- Closes a pump's inlet against dirt during shipping and storage; thrown away on site.
- Goes into a G3 internal thread: 87.9 mm over the roots, 84.9 mm over the crests, pitch 2.309 mm.
- From the mouth's flat face, the thread is 26 mm deep; its edge is chamfered out to 89.9 mm. The hub round it is 112 mm across.
- Pushed in and pulled out by hand, without turning or tools; about 20 N.
- Must stay in through transport shocks, with some spread in the thread's size.
- 3,000 a year.

A cap that is pushed over a thread has to give, so it is a thin cup of soft LDPE, injection moulded in one shot.

The cup is 85.8 mm across, 0.9 mm more than the thread's crests. Its wall, 1.4 to 1.7 mm thick, bends inward to go in. Eight ribs, only 0.8 mm wide, stand out to the thread's roots. The crests cut into them, which adds to the hold of the wall, itself squeezed by 0.45 mm all round. Below 3 mm depth the ribs and the wall taper, so the cap finds its way in.

A 90.5 mm lip stops it at the mouth. It overlaps the chamfer by only 0.3 mm all round, so the ribs and the wall do the holding. The cup is 11.5 mm deep. The gate's pip sits in the middle of the floor.

The lip lies flat on the hub's face, where no finger gets under it, and a cup that is smooth inside couldn't be pulled out by hand. So a pull tab stands on the floor, 22 mm wide, 11 mm high and 1.6 mm thick at its rounded foot. It stands 6 mm off the middle, clear of the pip, and ends 0.5 mm below the top of the lip, out of the way of knocks.

The part in CadQuery (millimetres):

```python
"""Inlet transport cap. With the pip of its gate in the middle and a tab to pull it by; its lip lies on z = 0."""

import math

import cadquery as cq

INLET = dict(bore=80, rim=200, circle=160, bolts=8, face=138, gasket=2, raised=3, hub=112, hub_high=6, thread=87.88)
PIPE_PITCH = 2.309
CAP_DEPTH, CAP_WALL, CAP_LIP, CAP_PIP = 11.5, 1.6, 90.5, (5, 0.4)
CAP_TIGHT = 0.9  # over the crests of the pipe threads, which are drawn at their roots
CAP_RIBS = (8, 0.8)  # count and width
CAP_TAB = (22, 11, 6)  # width, height and distance from the middle, which clears the pip


def outline(points):
    """A face through corners (u, v) or (u, v, corner radius)."""
    corners = [p[:2] for p in points]
    sketch = cq.Sketch().polygon(corners + corners[:1])
    for p in points:
        if len(p) > 2:
            sketch = sketch.reset().vertices(cq.selectors.NearestToPointSelector((p[0], p[1], 0))).fillet(p[2])
    return sketch.reset()


def cap_radius(port):
    return (port["thread"] + CAP_TIGHT) / 2 - 0.64 * PIPE_PITCH


r, floor, (pip, high) = cap_radius(INLET), CAP_WALL - CAP_DEPTH, CAP_PIP
profile = outline([(0, -CAP_DEPTH), (r - 1, -CAP_DEPTH, 3.2), (r, -3), (r, 0), (CAP_LIP / 2, 0), (CAP_LIP / 2, CAP_WALL, 1.2),
                   (r - 1.3, CAP_WALL, 2), (r - 2.3, floor, 1.6), (pip / 2, floor, 2), (pip / 4, floor + high, 2), (0, floor + high)])
cap = cq.Workplane("XZ").placeSketch(profile).revolve(360, (0, 0, 0), (0, 1, 0))

# thin ribs, into which the thread's crests cut
root = INLET["thread"] / 2 + 0.02
rib = (
    cq.Workplane("XZ")
    .polyline([(r - 0.8, 0), (root, 0), (root, -3), (r - 0.8, floor + 2)])
    .close()
    .extrude(CAP_RIBS[1] / 2, both=True)
    .val()
)
ribs = cq.Workplane("XY").polarArray(0, 0, 360, CAP_RIBS[0]).eachpoint(lambda loc: rib.moved(loc))
cap = cap.union(ribs)

# the tab to pull by, drafted from its rounded foot; it ends below the top of the lip
wide, tall, aside = CAP_TAB
tab = cq.Workplane("XY", origin=(0, aside, floor)).slot2D(wide, CAP_WALL).extrude(tall, taper=1)
tab_foot = cq.selectors.BoxSelector((-wide, aside - 1, floor - 0.1), (wide, aside + 1, floor + 0.1))
cap = cap.union(tab).edges(tab_foot).fillet(0.6)


def at_rib_foot(edge):
    """Whether an edge is one where a rib meets the outside of the wall."""
    c = edge.Center()
    return -7.5 < c.z < -0.1 and r - 0.6 < math.hypot(c.x, c.y) < r + 0.1


result = cap.edges().filter(at_rib_foot).fillet(0.4)
```
